- Supplies the electrons of a small ion source: up to 3 mA of emission.
- Datum: the top ends of two upright metal posts, 4 mm thick, with axes 11.5 mm apart.
- The posts bring the heating current, at most 1.8 A. The filament is spot welded to their sides that face the anode.
- The anode's slits are centred 0.5 mm above the datum. Its surface is 3.96 mm in front of the plane through the posts' axes.
- Behind stands a repeller whose two lips, 3.9 mm apart above and below the middle of the slits, reach 1.4 mm in front of that plane. The emitter must stand in front of the lips without touching them.
- High vacuum, up to 5e-4 mbar.
- 1,000 a year for new instruments, plus spares.

Emission sets the wire. Tungsten at 2,400 K gives about 0.116 A/cm². An 11.5 mm span of 0.1 mm wire has 0.036 cm² of surface, so it would give 4.2 mA if it were evenly hot. But the posts cool its ends over several millimetres. By the heat balance along the wire, it emits only as much as 3.2 mm of wire, or 0.010 cm², at the heat of its middle. That makes 1.2 mA at 2,400 K. For 3 mA the middle must run at about 2,500 K, where tungsten gives 0.30 A/cm². Wire of 0.05 mm would give about 2 mA there and fall short of 3 mA.

The heating fits too, but closely. Evenly hot at 2,500 K, the span would radiate about 2.4 W and have about 1.08 Ω, which takes 1.5 A. The loss at the ends raises this to about 1.7 A, under the 1.8 A limit.

The wire is bent into a wide U. Its run lies 0.5 mm above the posts, level with the middle of the slits. The legs are 3 mm long, so 2.5 mm of each lies along a post for the weld. The corners have a 0.4 mm radius, since tungsten cracks in sharp bends.

Lying on the posts' front, a straight wire would stand 0.6 mm clear of the repeller's lips and 1.9 mm from the anode.

Hot, the run grows by about 0.1 mm between posts that hold its ends. A straight one would so bow by about 0.7 mm, and might bow backward. It would then pass between the lips without touching them, but its middle would stand 0.1 mm behind their edges instead of in front. So the run has a bow of 0.3 mm toward the anode, and grows that way. Cold, its middle stands 0.9 mm in front of the lips and 1.6 mm from the anode. Hot, the bow grows to about 0.75 mm, and the wire still stands 1.1 mm from the anode.

The part in build123d (millimetres):

```python
"""Filament. Spans the two posts, in front of the repeller's lips; its legs lie along the posts.

The origin is midway between the ends of the run's axis: 0.5 mm above the posts' top ends
and 2.05 mm in front of the plane through their axes. The anode lies toward +Y.
"""

from math import cos, radians, sin
from build123d import *

PIN_R = 11.5
PINS = {"RFA": 30, "RFB": 60, "TP": 120, "FOCUS": 150, "HV": 210, "FIL-": 240, "FIL+": 300, "ANODE": 330}
FILAMENT_D = 0.1
FILAMENT_LEG = 3
FILAMENT_BEND = 0.4
FILAMENT_BOW = 0.3  # toward the anode, so that the hot run grows that way


def polar(r, angle):
    return r * cos(radians(angle)), r * sin(radians(angle))


def pins(*nets):
    return [polar(PIN_R, PINS[net]) for net in nets or PINS]


post = pins("FIL+")[0][0]
run = post - FILAMENT_BEND
with BuildPart() as filament:
    with BuildLine():
        Line((-post, 0, -FILAMENT_LEG), (-post, 0, -FILAMENT_BEND))
        TangentArc((-post, 0, -FILAMENT_BEND), (-run, 0, 0), tangent=(0, 0, 1))
        Spline((-run, 0, 0), (0, FILAMENT_BOW, 0), (run, 0, 0), tangents=((1, 0, 0), (1, 0, 0)))
        TangentArc((run, 0, 0), (post, 0, -FILAMENT_BEND), tangent=(1, 0, 0))
        Line((post, 0, -FILAMENT_BEND), (post, 0, -FILAMENT_LEG))
    with BuildSketch(Plane.XY.offset(-FILAMENT_LEG)), Locations((-post, 0)):
        Circle(FILAMENT_D / 2)
    sweep()

result = filament.part
```
